On the outer side of a robot's forearm a toothed belt drives the wrist. Its trough needs a cover. Datum: wrist centre, x outward, z up the forearm.

- The trough's rim at x = 54 is an oval 63 mm wide, its ends centred at z = 0 and 95. Inside it is 56.4 mm wide, with its floor at x = 40.
- Two pulleys, 53 mm across, turn at z = 0 and 95 up to x = 59.5. The belt's straight runs lie at y = ±23 to ±27.
- A cable guide 14.8 mm wide bridges them along y = 0, up to x = 63.1, on 7 mm legs at y = ±11.5, z = 41.5. The cover keeps the cables in it.
- The floor has four 2.9 mm holes at y = ±12, z = 33 and 50. It is 7 mm thick there with its lining, and is reached from behind.
- No fastener may show outside. Knocks and door frames are usual.
- 200 a year.

The cover must clear pulleys and guide and yet stand out little, since it is what hits door frames. Its inner face lies at x = 62.7, which clears the pulleys by 3.2 mm. The guide alone stands higher, so a channel 15.4 mm wide and 0.6 deep takes its top and shuts in the cables. The outside is then at x = 64.5, with 1.8 mm of wall and 1.2 in the channel.

The side walls repeat the trough's, 3.3 mm thick, and a 3 mm bevel round the face lets it glance off edges.

To keep the outside plain, four 7 mm posts reach down to the trough's floor, between the belt's runs and clear of both pulleys. Tapping screws 2.2 × 13 come from behind and bite 6 mm into 1.7 mm pilot holes. Printed PA12 makes posts 22.7 mm long without draft or sink marks, and no mould is needed.

The part in FreeCAD (millimetres):

```python
"""Oval cover."""

import FreeCAD as App
import Part
from FreeCAD import Vector

TAPPING_PILOT = 1.7
BELT_CENTRES = 95  # 350-5MGT on two 32-tooth pulleys
OVAL_W = 63
OVAL_FLOOR = 40
OVAL_OUT = 54
OVAL_ROOM = 56.4
OVAL_COVER_X, OVAL_COVER_WALL, OVAL_BEVEL = 64.5, 1.8, 3
OVAL_CHANNEL = (15.4, 0.6)  # takes the walls of the loom guide
OVAL_POSTS = [(y, z) for y in (-12, 12) for z in (33, 50)]


def slab(sketch, x0, x1):
    """Extrudes a sketch that lies on the plane between two heights."""
    return sketch.translated(Vector(x0, 0, 0)).extrude(Vector(x1 - x0, 0, 0))


def boss(d, x0, x1, at):
    return [Part.makeCylinder(d / 2, x1 - x0, Vector(x0, y, z), Vector(1, 0, 0)) for y, z in at]


def stadium(width, z0, z1):
    r = width / 2
    edges = [
        Part.Arc(Vector(0, r, z1), Vector(0, 0, z1 + r), Vector(0, -r, z1)).toShape(),
        Part.LineSegment(Vector(0, -r, z1), Vector(0, -r, z0)).toShape(),
        Part.Arc(Vector(0, -r, z0), Vector(0, 0, z0 - r), Vector(0, r, z0)).toShape(),
        Part.LineSegment(Vector(0, r, z0), Vector(0, r, z1)).toShape(),
    ]
    return Part.Face(Part.Wire(edges))


def make_oval_cover():
    part = slab(stadium(OVAL_W, 0, BELT_CENTRES), OVAL_OUT, OVAL_COVER_X)
    rim = [e for e in part.Edges if e.CenterOfMass.x > OVAL_COVER_X - 0.01]
    part = part.makeChamfer(OVAL_BEVEL, rim)
    part = part.cut(slab(stadium(OVAL_ROOM, 0, BELT_CENTRES), OVAL_OUT, OVAL_COVER_X - OVAL_COVER_WALL))
    part = part.cut(slab(stadium(OVAL_CHANNEL[0], 0, BELT_CENTRES), OVAL_OUT, OVAL_COVER_X - OVAL_COVER_WALL + OVAL_CHANNEL[1]))
    part = part.fuse(boss(7, OVAL_FLOOR, OVAL_COVER_X - 1, OVAL_POSTS)).removeSplitter()
    return part.cut(boss(TAPPING_PILOT, OVAL_FLOOR, OVAL_FLOOR + 8, OVAL_POSTS))


result = make_oval_cover()
Part.show(result)
```
